A technician draws a network card out of a server with finger and thumb, on a small fixed handle at the card's front.

- The handle stands on a flat steel plate 0.8 mm thick. Heights count from the handle's middle, depths from the plate's front face.
- The plate has a 2.3 mm hole 1.8 mm below the middle, and a 2.7 mm hole 3.2 mm above it.
- A thread-forming M2 x 5 screw comes through the lower hole from behind.
- The handle must fit only one way up and must not turn.
- It may stand out 19 mm at most.
- The worst pull is 100 N, straight out at the middle height.
- Warm air leaving the card beside the handle reaches 70 °C, and the material must resist flame.

The yearly quantity is 20,000.

A moulding in flame-retardant PC-ABS gives grip, screw boss and locating peg in one piece. The tab is 14.7 mm long and 4.6 mm thick, with an end lip of 6 x 13.7 mm for the fingers to pull on.

The screw sits low, so a central pull levers the tab about its lower edge: 100 x 4.75/2.95 = 161 N on the screw. With 4.2 mm of thread in the plastic the shear is about 6 MPa.

The peg is 2.5 mm thick. It stops the tab turning and cannot enter the 2.3 mm hole, so the tab fits one way up.

Both sides are recessed for grip and even walls. The recess is 0.3 mm deep beside the screw and 1.5 mm beyond it; at full depth all along it would leave next to no wall beside the screw hole.

The mould parts on the middle plane, with 1° of draft on the tab's outline and on the lip's end, back and edges. A square lip would have none over the 3 mm on each side of the parting plane, and would scrape along the steel as the mould opens. The draft takes 0.05 mm off each of these faces by the lip's sides, so the lip is 1.1 mm thick in the middle and 1 mm at its sides. The seat against the plate is flat, without draft, so the mould's halves must not form it: one slide forms the seat, the screw hole and a second hole that cores out the thick foot.

The model, in CadQuery:

```python
"""Pull tab."""

import math

import cadquery as cq

T = 0.8
TAB_L = 14.7
TAB_W = 4.6
TAB_FOOT = 9.5
TAB_H = 11.4
TAB_LIP = (6, 1.1, 13.7)
TAB_RIM, TAB_STEP, TAB_SHALLOW, TAB_DEEP = 1, 7.3, 0.3, 1.5
TAB_SCREW_Z, TAB_CORE_Z, TAB_PILOT, TAB_PILOT_L, TAB_PEG_Z = -1.8, 1, 1.6, 5.2, 3.2
TAB_PEG_D, TAB_DRAFT = 2.5, 1  # the peg is too thick for the screw's hole, so the tab goes on one way up

lip_w, lip_t, lip_h = TAB_LIP
neck = lip_t - TAB_L
back = ((0.2, TAB_FOOT / 2), (-9, TAB_H / 2), (neck - 0.2, TAB_H / 2 - 0.1))
back_arc = cq.Edge.makeThreePointArc(*[cq.Vector(y, z, 0) for y, z in back])
back_centre, back_radius = back_arc.arcCenter(), back_arc.radius()


def rim(y):
    """Half the height of the grip recess at depth y."""
    return back_centre.y + math.sqrt((back_radius - TAB_RIM) ** 2 - (y - back_centre.x) ** 2)


def recess_outline(start):
    end = neck - 0.2 + TAB_RIM
    middle = (start + end) / 2
    return (
        cq.Sketch()
        .segment((start, -rim(start)), (start, rim(start)))
        .arc((start, rim(start)), (middle, rim(middle)), (end, rim(end)))
        .segment((end, rim(end)), (end, -rim(end)))
        .arc((end, -rim(end)), (middle, -rim(middle)), (start, -rim(start)))
        .assemble()
        .vertices()
        .fillet(1)
    )


# one half, from the mould's parting plane outwards; it is mirrored once its edges are rounded
tab = (
    cq.Workplane("YZ")
    .moveTo(*back[0])
    .threePointArc(back[1], back[2])
    .lineTo(neck - 0.2, 0.1 - TAB_H / 2)
    .threePointArc((-9, -TAB_H / 2), (0.2, -TAB_FOOT / 2))
    .close()
    .extrude(TAB_W / 2, taper=TAB_DRAFT)
)
tab = tab.cut(cq.Workplane("XY").box(lip_w, 1, lip_h).translate((0, 0.5, 0)))  # flat seat

for start, depth in ((-TAB_RIM - 0.3, TAB_SHALLOW), (-TAB_STEP, TAB_DEEP)):  # grip recess in each side, deeper past the screw
    recess = (
        cq.Workplane("YZ", origin=(TAB_W / 2, 0, 0))
        .placeSketch(recess_outline(start))
        .extrude(-depth, taper=20)
    )
    tab = tab.cut(recess)

lip = (
    cq.Workplane("YZ", origin=(0, neck - lip_t / 2, 0))
    .rect(lip_t, lip_h)
    .extrude(lip_w / 2, taper=TAB_DRAFT)
    .faces(">X")
    .edges("<Z or >Z")
    .fillet(0.5)
)
tab = tab.union(lip)
tab = tab.faces("<Y").edges("not <X").fillet(0.25)  # all but the edge on the parting plane
# the corner where the tab meets the lip
tab = tab.edges(
    cq.selectors.BoxSelector(
        (0.1, neck - 0.1, -TAB_H / 2 - 0.1),
        (TAB_W / 2 + 0.1, neck + 0.1, TAB_H / 2 + 0.1),
    )
).fillet(0.4)
tab = tab.union(tab.mirror("YZ"))

tab = tab.union(cq.Workplane("XZ", origin=(0, 0, TAB_PEG_Z)).circle(TAB_PEG_D / 2).extrude(-T))
for z in (TAB_SCREW_Z, TAB_CORE_Z):  # the second hole cores out the foot
    pilot = cq.Solid.makeCone(
        TAB_PILOT / 2 - 0.05,
        TAB_PILOT / 2 + 0.03,
        TAB_PILOT_L,
        cq.Vector(0, -TAB_PILOT_L, z),
        cq.Vector(0, 1, 0),
    )
    tab = tab.cut(cq.Workplane(obj=pilot))

result = tab
```
